- Short upright on a robot carriage. It holds up the arm that tows a cable carrier.
- Stands on a steel plate 49 thick, which has two 6.6 holes 36 apart along the direction of travel.
- Carries a flat steel arm, 60 wide along travel, 180 long and 12 thick; its underside is 57 above the plate.
- The carrier's free run hangs out along the travel: about 60 N, centred 0.6 m from the post, so 36 N m.
- The carriage moves at up to 1.2 m/s, indoors, in welding dust.
- 12 a year.

The load is a 36 N m moment in the plane of travel, so the post is a flat set with its width that way: 60 x 12 mm, sawn to 57. The section modulus is 12 x 60² / 6 = 7,200 mm³, which gives 5 MPa. Turned the other way it would be 25 MPa, and the two screws would have no spread against the moment.

S235 flat bar welds straight to the arm. Two M6 threads, 14 deep, go into the sawn foot, 36 apart, for screws from below the plate. They leave 3 mm of steel on each side, enough for a pull of under 1 kN a screw. Everything else is as sawn.

The part in build123d (millimetres):

```python
"""Tow post."""

from types import SimpleNamespace as Sizes
from typing import NamedTuple
from build123d import *

PX = (1, 0, 0)
PY = (0, 1, 0)
NZ = (0, 0, -1)
UP = (Align.CENTER, Align.CENTER, Align.MIN)
PITCH = {2.5: 0.45, 3: 0.5, 4: 0.7, 5: 0.8, 6: 1, 8: 1.25, 10: 1.5, 12: 1.75, 16: 2, 20: 2.5}  # ISO 261
TAP_DRILL = {2.5: 2.05, 3: 2.5, 4: 3.3, 5: 4.2, 6: 5, 8: 6.8, 10: 8.5, 12: 10.2, 16: 14, 20: 17.5}
LEAD_IN = 0.5


class Holes(NamedTuple):
    """Like holes, by their mouths and the way these face. kind: drill, ream or flat (a counterbore); thread: tapped so deep; fine: its pitch, if not coarse; sink: countersunk so wide."""
    at: list
    out: tuple
    d: float
    depth: float
    kind: str = "drill"
    thread: float = 0
    fine: float = 0
    sink: float = 0


class Bore(NamedTuple):
    """A milled round face, pocket or seat, by the middle of its floor. cored: the diameter that is open before; fit: H7 with a lead-in."""
    at: tuple
    out: tuple
    d: float
    depth: float
    cored: float = 0
    fit: bool = False


class Flat(NamedTuple):
    """A milled face, by the middle of its floor; its length lies along x."""
    at: tuple
    out: tuple
    length: float
    width: float
    depth: float


class Slots(NamedTuple):
    """Like slots with round ends, by their mouths and the way these face; their length lies along x of that face."""
    at: list
    out: tuple
    width: float
    length: float
    depth: float


def facing(at, out):
    """The place at a point whose z looks along out."""
    return Location(Plane(origin=at, x_dir=PY if out[0] else PX, z_dir=out))


def grid(xs, ys, z):
    return [(x, y, z) for x in xs for y in ys]


def row(pitch, count, middle=0):
    return [middle + pitch * (k - (count - 1) / 2) for k in range(count)]


def tapped(at, out, m, thread):
    return Holes(at, out, m, thread + 2 * PITCH[m], thread=thread)


RAIL_30 = Sizes(length=3520, w=28, h=26, waist=20.5, top=45, gap=6, block_w=60, block_l=97.4, steel_l=70, holes=40, deep=10)  # ISO 12090 size 30
BEAM_Z = 2245
TROUGH_T = 4
TROUGH_Z = 1965
CARRIER = Sizes(w=140, h=34, side=8, bar=4, pitch=56, r=150, runs=(515, 725), end=60, bolts=162, y=414)
CARRIAGE_T = 49
CARRIAGE_Z = BEAM_Z - RAIL_30.top - CARRIAGE_T
TOW_W = 60
TOW_T = 12
TOW_H = TROUGH_Z + TROUGH_T + 2 * CARRIER.r - CARRIAGE_Z - CARRIAGE_T - TOW_T


def turned(outline):
    """A solid of revolution about z from (radius, z) corners."""
    with BuildPart() as solid:
        with BuildSketch(Plane.XZ):
            with BuildLine():
                Polyline(*outline, close=True)
            make_face()
        revolve(axis=Axis.Z)
    return solid.part


def block(xs, ys, zs, corner=0):
    """A box between two values on each axis; corner rounds its upright edges."""
    with BuildPart() as box:
        with Locations((sum(xs) / 2, sum(ys) / 2, sum(zs) / 2)):
            Box(*(abs(b - a) for a, b in (xs, ys, zs)))
        if corner:
            fillet(box.edges().filter_by(Axis.Z), corner)
    return box.part


def oblong(width, length, depth):
    with BuildPart() as slot:
        with BuildSketch():
            SlotOverall(length, width)
        extrude(amount=-depth)
    return slot.part


def cutters(feature):
    """What the tools take away for a group of holes or slots, a bore or a flat."""
    if isinstance(feature, Slots):
        slot = oblong(feature.width, feature.length, feature.depth)
        return [facing(at, feature.out) * slot for at in feature.at]
    if isinstance(feature, Flat):
        return [facing(feature.at, feature.out) * block(row(feature.length, 2), row(feature.width, 2), (0, feature.depth))]
    r, depth = feature.d / 2, feature.depth
    if isinstance(feature, Bore):
        mouth = [(r, depth - LEAD_IN), (r + LEAD_IN, depth)] if feature.fit else [(r, depth)]
        return [facing(feature.at, feature.out) * turned([(0, 0), (r, 0), *mouth, (0, depth)])]
    core = (feature.d - feature.fine if feature.fine else TAP_DRILL[feature.d]) / 2 if feature.thread else r
    thread = [(r, -feature.thread), (core, -feature.thread)] if feature.thread else []
    tip = 0 if feature.kind == "flat" else 0.6 * core
    mouth = [(feature.sink / 2, 0), (r, r - feature.sink / 2)] if feature.sink else [(r, 0)]
    drill = turned([(0, 0), *mouth, *thread, (core, -depth), (0, -depth - tip)])
    return [facing(at, feature.out) * drill for at in feature.at]


def machine(*features):
    """Cuts the features into the piece that is being built."""
    for feature in features:
        add(cutters(feature), mode=Mode.SUBTRACT)


TOW_THREADS = tapped(grid(row(TOW_W - 24, 2), [0], 0), NZ, 6, 14)

with BuildPart() as post:
    Box(TOW_W, TOW_T, TOW_H, align=UP)
    machine(TOW_THREADS)

result = post.part
```
